A ring is wanted round each propeller of a small quadcopter, to guard people and guide the air.

Datum: the rotor axis at the top face of the 3 mm arm it stands on.
- The arm's pad has four 2.2 mm holes on a 9 mm circle. The pattern is mirrored between left and right arms; one part should serve all four.
- The motor, up to 17 mm across, sits on this part and is clamped through it. Its shaft clip needs 5 mm.
- The propeller is 50.8 mm across; its tips pass 15 to 18 mm above the datum. Tip gap 2 mm at most.
- The next rotor is 60 mm away and has the same ring. The drone's body starts 31 mm from the axis.
- Three motor wires leave along the arm.

Kits ship without motors, so the part must stay on its arm by itself. A 5 N side push on the rim must not reach the blades. It will be knocked against walls. Volume: 3,200 a year.

With rotors 60 mm apart, the lip can be just under 60 mm across; I take 59.2. The bore is 53.4 mm where the full ring begins, a tip gap of 1.3 mm.

Polycarbonate takes knocks, and 3,200 a year pay for a mould. Everything draws along the rotor axis, the wall and gussets with 1° of draft, so the tool needs no slides.

The full ring spans 14.2 to 21.5 mm in height. Below it the wall steps down only to three spokes, so wires pass out freely. The spokes taper from 2.85 to 1.3 mm, are slotted to save mass and have gussets at the wall. Blade contact is estimated at about 7 N of side push, still to be tested.

The hub is 2 mm thick, and its top and the spokes' roots stay flat to 18 mm across for the motor. Two opposite holes are 1.7 mm pilots in which M2 screws from below form threads; the other two are clear. Four holes repeat every quarter turn, so turning the duct suits either side.

The model, in build123d:

```python
"""Duct."""

from math import cos, radians, sin, sqrt, tan
from build123d import *

M2 = 2
M2_CLEAR = 2.2
MOTOR_PCD, MOTOR_RELIEF_D = 9, 5  # 11xx to 13xx motor face: 4 x M2 on a 9 mm circle
DUCT_H, LIP_R, LIP_T, LIP_LEAN = 21.5, 29.6, 0.7, 0.2
BORE_R, DUCT_WALL, DRAFT = 26.7, 1.1, 1  # 1.3 round a 50.8 mm propeller
FLARE_Z, MOUTH_R = 17.8, 28.8
SKIRT_Z, STEP_Z, FOOT_Z = 14.2, 10.4, 8
STEP_Y0, STEP_Y1, STEP_R, FOOT_BLEND_R = 10.4, 12, 2, 0.8
HUB_R, HUB_T = 7.6, 2
MOTOR_ROOM_R, HEEL_R = 9, 11.5  # top and underside stay flat so far: room for a 13xx motor, and deep roots for the spokes
KNEE_R = 22  # the spokes taper from their roots to here
WALL_ROOT_R = 0.7
SPOKES, SPOKE_W, SPOKE_T, SPOKE_BLEND_R = 3, 9, 1.3, 3
SPOKE_SLOT_W, SPOKE_SLOT_END, SPOKE_SLOT_R = 5.2, 21.2, 0.8
GUSSET_T, GUSSET_INSET, GUSSET_Z, GUSSET_START_X = 1.1, 0.1, 11.2, 17.5
EJECTOR_PADS, EJECTOR_D, EJECTOR_Z = 6, 2, 20.6
HUB_HOLE_ANGLE = 52  # from the first spoke
HUB_PILOT_D = 1.7  # the duct's two screws form their threads in opposite holes; the other two holes are clear
ON_FLOOR = (Align.CENTER, Align.CENTER, Align.MIN)
FROM_BELOW = Rot(180, 0, 0)


def polar(radius, angle, x=0, y=0):
    return x + radius * cos(radians(angle)), y + radius * sin(radians(angle))


HUB_PILOTS = [polar(MOTOR_PCD / 2, HUB_HOLE_ANGLE + turn) for turn in (90, 270)]


def corners(sketch, *points):
    """The sketch's corners nearest to the points."""
    return [sketch.vertices().sort_by_distance((x, y, 0))[0] for x, y in points]


def is_notch(face, vertex):
    """Whether the face fills more than half the turn round one of its corners."""
    return sum(face.is_inside(polar(0.05, a, vertex.X, vertex.Y)) for a in range(5, 360, 15)) > 13


def bore_at(z):
    """Radius of the duct's bore, which opens upward by the draft."""
    return BORE_R + (z - SKIRT_Z) * tan(radians(DRAFT))


def spoke_top(r):
    """Height of the spokes' top, which rises from beside the motor to the wall."""
    return HUB_T + (FOOT_Z - HUB_T) * (r - MOTOR_ROOM_R) / (bore_at(FOOT_Z) - MOTOR_ROOM_R)


def spoke_underside(end_r):
    """Section of the underside, from the axis over heel and knee to a radius."""
    return [(0, 0), (HEEL_R, 0), *[(r, spoke_top(r) - SPOKE_T) for r in (KNEE_R, end_r)]]


def duct_room(grow=0):
    """The room inside the flare, grown into the wall."""
    with BuildPart(mode=Mode.PRIVATE) as room:
        with BuildSketch(Plane.XZ):
            with BuildLine():
                walls = Polyline((MOUTH_R + grow, DUCT_H), (0, DUCT_H), (0, FLARE_Z), (bore_at(FLARE_Z) + grow, FLARE_Z))
                TangentArc(walls @ 1, walls @ 0, tangent=(0, 1))
            make_face()
        revolve(axis=Axis.Z)
    return room.part


def spoke_gussets():
    """Two drafted ribs on a spoke's edges, rising to the wall."""
    y = (SPOKE_W - GUSSET_T) / 2 - GUSSET_INSET
    wall_x = sqrt(bore_at(FOOT_Z) ** 2 - y**2) + DUCT_WALL / 2
    start_z, end_z = spoke_top(GUSSET_START_X) - SPOKE_T / 2, FOOT_Z - SPOKE_T / 3
    with BuildPart(mode=Mode.PRIVATE) as ribs:
        for x, low, high in ((GUSSET_START_X, start_z, start_z + SPOKE_T / 2), (wall_x, end_z, GUSSET_Z)):
            with BuildSketch(Plane.YZ.offset(x)):
                with Locations((y, low)):
                    Trapezoid(GUSSET_T, high - low, 90 - DRAFT, align=(Align.CENTER, Align.MIN))
        loft(ruled=True)
        mirror(about=Plane.XZ)
    return ribs.part


up = (sin(radians(DRAFT)), cos(radians(DRAFT)))
foot_r = bore_at(FOOT_Z) + DUCT_WALL
with BuildPart() as duct:
    # Hub, dish, wall and flared lip in one section
    with BuildSketch(Plane.XZ) as section:
        with BuildLine():
            outside = Polyline(*spoke_underside(foot_r), (bore_at(FLARE_Z) + DUCT_WALL, FLARE_Z))
            TangentArc(outside @ 1, (LIP_R, DUCT_H - LIP_T), tangent=up)
            Polyline((LIP_R, DUCT_H - LIP_T), (LIP_R - LIP_LEAN, DUCT_H), (MOUTH_R, DUCT_H))
            inside = Polyline((0, 0), (0, HUB_T), (MOTOR_ROOM_R, HUB_T), (bore_at(FOOT_Z), FOOT_Z), (bore_at(FLARE_Z), FLARE_Z))
            TangentArc(inside @ 1, (MOUTH_R, DUCT_H), tangent=up)
        make_face()
        fillet(corners(section, (BORE_R, FOOT_Z)), WALL_ROOT_R)
    revolve(axis=Axis.Z)
    # Three windows leave the spokes
    with BuildSketch() as star:
        Circle(HUB_R)
        with PolarLocations(0, SPOKES):
            Rectangle(LIP_R + 2, SPOKE_W, align=(Align.MIN, Align.CENTER))
        fillet([v for v in star.vertices() if Vector(v).length < 2 * HUB_R and is_notch(star.face(), v)], SPOKE_BLEND_R)
    with BuildSketch() as windows:
        Circle(LIP_R + 1)
        add(star.sketch, mode=Mode.SUBTRACT)
        with PolarLocations(SPOKE_SLOT_END / 2, SPOKES):
            SlotOverall(SPOKE_SLOT_END, SPOKE_SLOT_W)
        Circle(HUB_R, mode=Mode.SUBTRACT)
        slot_roots = [(sqrt(HUB_R**2 - (SPOKE_SLOT_W / 2) ** 2), side * SPOKE_SLOT_W / 2) for side in (1, -1)]
        fillet(corners(windows, *[tuple(Vector(p).rotate(Axis.Z, 360 / SPOKES * k))[:2] for p in slot_roots for k in range(SPOKES)]), SPOKE_SLOT_R)
    extrude(windows.sketch, amount=STEP_Z, mode=Mode.SUBTRACT)
    # The wall steps up between the spokes
    with BuildSketch(mode=Mode.PRIVATE) as arch:
        with BuildLine():
            FilletPolyline((SPOKE_W, STEP_Z), (STEP_Y0, STEP_Z), (STEP_Y1, SKIRT_Z), (LIP_R, SKIRT_Z), radius=STEP_R)
            Polyline((LIP_R, SKIRT_Z), (LIP_R, STEP_Z - 1), (SPOKE_W, STEP_Z - 1), (SPOKE_W, STEP_Z))
        make_face()
        mirror(about=Plane.YZ)
    for k in range(SPOKES):
        angle = 360 / SPOKES * k
        extrude(Rot(0, 0, angle) * Plane.YZ.offset(LIP_R / 3).location * arch.sketch, amount=LIP_R, dir=(*polar(1, angle), 0), mode=Mode.SUBTRACT)
    feet = [(*polar(BORE_R, 360 / SPOKES * k), STEP_Z) for k in range(SPOKES)]
    level = duct.edges().filter_by(GeomType.LINE).filter_by_position(Axis.Z, STEP_Z - 0.01, STEP_Z + 0.01)
    fillet([edge for foot in feet for edge in level.sort_by_distance(foot)[:2]], FOOT_BLEND_R)
    with PolarLocations(0, SPOKES):
        add(spoke_gussets())
    # Ejector pads in the flare
    with Locations((0, 0, FLARE_Z)):
        with PolarLocations(bore_at(FLARE_Z) + EJECTOR_D / 2 + 0.05, EJECTOR_PADS):
            pads = Cylinder(EJECTOR_D / 2, EJECTOR_Z - FLARE_Z, align=ON_FLOOR, mode=Mode.PRIVATE)
    add(pads & duct_room(DUCT_WALL / 2))
    Hole(MOTOR_RELIEF_D / 2)
    with PolarLocations(MOTOR_PCD / 2, 2, start_angle=HUB_HOLE_ANGLE):
        Hole(M2_CLEAR / 2)
    with Locations(*[Pos(x, y) * FROM_BELOW for x, y in HUB_PILOTS]):
        CounterSinkHole(HUB_PILOT_D / 2, M2 / 2, HUB_T, counter_sink_angle=90)

result = duct.part
```
